The carrier holds a robot's hub-motor wheel and slides up and down on two rods. Datum: floor below the axle; x outboard from the robot's centre, y forward, z up.

- Axle: 15 mm, along x at z = 75, fitted from below. Its flat faces down at z = 69. A cap 25 wide, centred at x = 83.5, presses on it with four M6 screws, 13 (x) by 30 (y) apart.
- Rods: 12 mm, at x = 98, y = ±60, in linear bushes 21 mm across and 57 long.
- Springs: 28 mm outside, standing at z = 95 round the bushes.
- Brake: 71 mm across, its back at x = 96, with M4 threads at y = ±31.5, z = 75, screwed from inboard.
- Wall at x = 80 to 82, with an opening 82 wide.

The tyre, at x = 140, brings 150 N, or 470 N on the stops. Splashes reach it. 600 a year, for both sides.

Both bushes must be parallel or the slide binds, so I mill the part from 6061 plate and cut both seats in one set-up. It is anodised against the splashes.

A web 25 mm wide takes axle and brake. It is 74 mm long inboard of the wall. In the opening, the 6 mm fillets towards the bosses widen it, and 1.5 mm stays clear at the opening's outboard edges. At its ends, 28 mm bosses match the springs and reach outboard beside the brake, which lies in an 84 mm bay. Each bush stands on a 3 mm ledge, 22.7 mm deep in its seat; a 14 mm hole lets the rod through.

The axle's saddle opens downward. The lower face is at z = 69.3, 0.3 mm above the flat, so the cap grips the axle before it can touch the carrier.

The web is lowest above the saddle, with 12.5 mm of metal. On the stops, half of 470 N at 60 mm bends it there with 14.1 N m: 14,100/(25 x 12.5²/6) = 22 MPa. The tyre's overhang of 56.5 mm from the web's middle also twists each half with 235 x 56.5 = 13,300 N mm: 13,300/(0.246 x 25 x 12.5²) = 14 MPa of shear.

The cap's screws load the web most, since the cap never touches the carrier. At the usual 10 N m for M6, about 8.3 kN each, two a side at 15 mm would bend it with 250 N m, or 384 MPa, and 6061-T6 yields at 240 MPa. So they must be tightened to only 3 N m, with threadlocker: 2.5 kN each give 115 MPa, and 139 MPa together with the tyre's load. That still holds the axle: 10 kN over 25 mm resist tilting up to 10,000 x 25/6 = 41,700 N mm, and the tyre brings 470 x 56.5 = 26,600 N mm. The shape is symmetrical, so it serves both sides.

CAD program (CadQuery, mm):

```python
"""Wheel carrier. Slides on the rods; the springs stand on its bosses, and the axle's saddle opens downward. Turned round, it serves the left side."""

import math

import cadquery as cq

SIDES = (1, -1)  # right, left
CLEAR = {3: 3.4, 4: 4.5, 5: 5.5, 6: 6.6}  # clearance holes
WHEEL_D = 150
AXLE_Z = WHEEL_D / 2
ROD_X = 98
ROD_Y = 60
BUSH_D = 21
BUSH_LEDGE = (14, 3)
CARRIER_X, CARRIER_W, CARRIER_L, CARRIER_TOP, CARRIER_BOSS, CARRIER_R, SADDLE_R = 83.5, 25, 74, 95, 14, 6, 1
CAP_BOLTS = (13, 30)
CAP_GAP = 0.3
CAP_TAP = 15
AXLE_D = 15
AXLE_FLAT = 6
BRAKE_D = 71
BRAKE_BOLTS = 63
CHAMFER = 0.5

ROD_HOLES = [(ROD_X, j * ROD_Y) for j in SIDES]
CAP_Z = AXLE_Z - AXLE_FLAT
CARRIER_LOW = CAP_Z + CAP_GAP
BRAKE_HOLES = [(j * BRAKE_BOLTS / 2, AXLE_Z) for j in SIDES]
BUSH_Z = CARRIER_LOW + BUSH_LEDGE[1]
CARRIER_IN, CARRIER_OUT, CARRIER_BAY = CARRIER_X - CARRIER_W / 2, CARRIER_X + CARRIER_W / 2, BRAKE_D / 2 + CARRIER_R + 0.5


def upright_at(*corners):
    """Picks the upright edges at these corners, on both sides."""
    return lambda e: any(math.hypot(e.Center().x - x, abs(e.Center().y) - y) < 0.01 for x, y in corners)


def carrier_body():
    """From above: the web that takes axle and brake, and at each end a boss that reaches outward past the brake."""
    near, far = ROD_X - CARRIER_BOSS, ROD_X + CARRIER_BOSS
    end = ROD_Y + CARRIER_BOSS
    return (
        cq.Workplane("XY", origin=(0, 0, CARRIER_LOW))
        .moveTo(CARRIER_IN, -CARRIER_L / 2)
        .lineTo(near, -CARRIER_L / 2)
        .lineTo(near, -ROD_Y)
        .threePointArc((ROD_X, -end), (far, -ROD_Y))
        .lineTo(far, -CARRIER_BAY)
        .lineTo(CARRIER_OUT, -CARRIER_BAY)
        .lineTo(CARRIER_OUT, CARRIER_BAY)
        .lineTo(far, CARRIER_BAY)
        .lineTo(far, ROD_Y)
        .threePointArc((ROD_X, end), (near, ROD_Y))
        .lineTo(near, CARRIER_L / 2)
        .lineTo(CARRIER_IN, CARRIER_L / 2)
        .close()
        .extrude(CARRIER_TOP - CARRIER_LOW)
        .edges("|Z")
        .filter(upright_at((near, CARRIER_L / 2), (CARRIER_OUT, CARRIER_BAY)))
        .fillet(CARRIER_R)
        .edges("|Z")
        .filter(upright_at((CARRIER_IN, CARRIER_L / 2), (far, CARRIER_BAY)))
        .fillet(2)
    )


bushes = cq.Workplane("XY", origin=(0, 0, BUSH_Z)).pushPoints(ROD_HOLES).circle(BUSH_D / 2).extrude(CARRIER_TOP - BUSH_Z)
ledges = cq.Workplane("XY").pushPoints(ROD_HOLES).circle(BUSH_LEDGE[0] / 2).extrude(BUSH_Z)

inboard = cq.Workplane("YZ", origin=(CARRIER_IN, 0, 0))
saddle = inboard.pushPoints([(0, AXLE_Z - AXLE_D / 2)]).slot2D(2 * AXLE_D, AXLE_D, 90).extrude(CARRIER_W)
brake_holes = inboard.pushPoints(BRAKE_HOLES).circle(CLEAR[4] / 2).extrude(CARRIER_W)

cap_holes = (
    cq.Workplane("XY", origin=(CARRIER_X, 0, CARRIER_LOW))
    .rarray(*CAP_BOLTS, 2, 2)
    .circle(6 / 2)
    .extrude(CAP_TAP)
)

result = (
    carrier_body()
    .cut(bushes)
    .faces(">Z")
    .edges("%CIRCLE")
    .filter(lambda e: e.IsClosed())
    .chamfer(CHAMFER)
    .cut(ledges)
    .cut(saddle)
    .cut(brake_holes)
    .faces("<Z")
    .edges("|X")
    .filter(lambda e: abs(e.Center().y) < AXLE_D)
    .fillet(SADDLE_R)
    .cut(cap_holes)
)
```
